Under a quadcopter's plate hang its battery and, below that, a sensor box. Datum: plate underside, midway between the rotors, y rearward.
- Plate: 3 mm thick, holes for M3 x 8 screws from above, 58 mm apart in x and 52 mm in y. Other screw heads stand 1.65 mm below it.
- Pack: 140 (y) x 45 x 35 mm, 430 g, its middle at y = 6 for balance. It comes out rearward without tools.
- Sensor box: up to 140 x 60 x 60 mm, 0.5 kg, centred, looking down.
- Straps are 20 mm wide. Rubber pads, 42 x 20 x 2 mm, go under the pack and on top of the box.
- Ground at 126 mm; box and 3 mm of strap stay 10 mm clear.
- Pack and box together pull 27 N at 3 g.
- Rebuilt for 40 courses; 100 a year.

Height is the tight dimension. The pack lies on 2 mm pads between stops and must lift over the rear one, which is 6 mm high. That takes 4.5 mm with a little air, and the screw heads take 1.65 mm, so I leave 7 mm above the pack. The floor's top is then 7 + 35 + 2 = 44 mm below the plate. With a 3 mm floor, a pad, the box and its straps, 14 mm remain to the ground.

The front stop is 12 mm high, since the pack never leaves that way. The stops leave 0.5 mm at each end, which fixes the balance.

Four posts, 10 x 10 mm, carry 7 N each at 3 g. Brass inserts in their tops take the repeated screwing. One pair of slots holds the pack's strap, and two pairs at y = ±43 hold the box's straps and leave its middle free to look down.

It is printed in PETG, standing on its floor, with thick walls in the posts because their layers are pulled apart.

CAD program (build123d, mm):

```python
"""Battery tray. Hangs under the deck on four posts. The pack lies in it between stops, and a payload is strapped to its underside; origin on top of its floor"""

from build123d import *

INSERT_D = 4
INSERT_L = 5.7
TRAY_SCREWS, SLOT_W = (58, 52), 3  # pitch along x and y
BATTERY, BATTERY_Y, BATTERY_PLAY, HEADROOM = (45, 140, 35), 6, 0.5, 7  # the pack lifts over the rear stop and slides out under the screw heads
GRIP_PAD = (42, 20, 2)
TRAY_DROP = HEADROOM + BATTERY[2] + GRIP_PAD[2]  # from the plate to the tray's floor
TRAY_T, TRAY_POST, TRAY_RIM, FRONT_STOP, REAR_STOP = 3, (10, 10), (1.8, 7), (4, 12), (4, 6)  # posts along x and y; rim and stops, thick and high
STRAP_W = 20
PAYLOAD_STRAP_X = 16
PAYLOAD_STRAP_Y = 43

inside, length = BATTERY[0] + 2 * BATTERY_PLAY, BATTERY[1] + 2 * BATTERY_PLAY
width, front, rear = inside + 2 * TRAY_RIM[0], BATTERY_Y - length / 2, BATTERY_Y + length / 2
with BuildPart() as tray:
    with BuildSketch() as ends:
        with Locations((0, front - FRONT_STOP[0])):
            RectangleRounded(width, length + FRONT_STOP[0] + REAR_STOP[0], 3, align=(Align.CENTER, Align.MIN))
    extrude(amount=FRONT_STOP[1])
    with BuildSketch(Plane.YZ):  # the rims run from the high front stop to the low rear one
        Polygon((front, FRONT_STOP[1]), (front + 10, TRAY_RIM[1]), (rear - 10, TRAY_RIM[1]), (rear, REAR_STOP[1]), (rear + REAR_STOP[0], REAR_STOP[1]), (rear + REAR_STOP[0], FRONT_STOP[1]), align=None)
    extrude(amount=width / 2, both=True, mode=Mode.SUBTRACT)
    with BuildSketch():
        with Locations((0, BATTERY_Y)):
            Rectangle(inside, length)
        Rectangle(width, STRAP_W + 2)
    extrude(amount=FRONT_STOP[1], mode=Mode.SUBTRACT)
    with BuildSketch():
        add(ends.sketch)
        RectangleRounded(TRAY_SCREWS[0] + TRAY_POST[0], TRAY_SCREWS[1] + TRAY_POST[1], 2)
        with GridLocations(BATTERY[0] + SLOT_W, 0, 2, 1):
            RectangleRounded(SLOT_W, STRAP_W + 2, 0.8, mode=Mode.SUBTRACT)
        with GridLocations(2 * PAYLOAD_STRAP_X + SLOT_W, 2 * PAYLOAD_STRAP_Y, 2, 2):
            RectangleRounded(SLOT_W, STRAP_W + 2, 0.8, mode=Mode.SUBTRACT)
    extrude(amount=-TRAY_T)
    with BuildSketch():
        with GridLocations(*TRAY_SCREWS, 2, 2):
            RectangleRounded(*TRAY_POST, 2)
    extrude(amount=TRAY_DROP)
    with BuildSketch(Plane.XY.offset(TRAY_DROP)):
        with GridLocations(*TRAY_SCREWS, 2, 2):
            Circle(INSERT_D / 2)
    extrude(amount=-INSERT_L - 1.5, mode=Mode.SUBTRACT)

result = tray.part
```
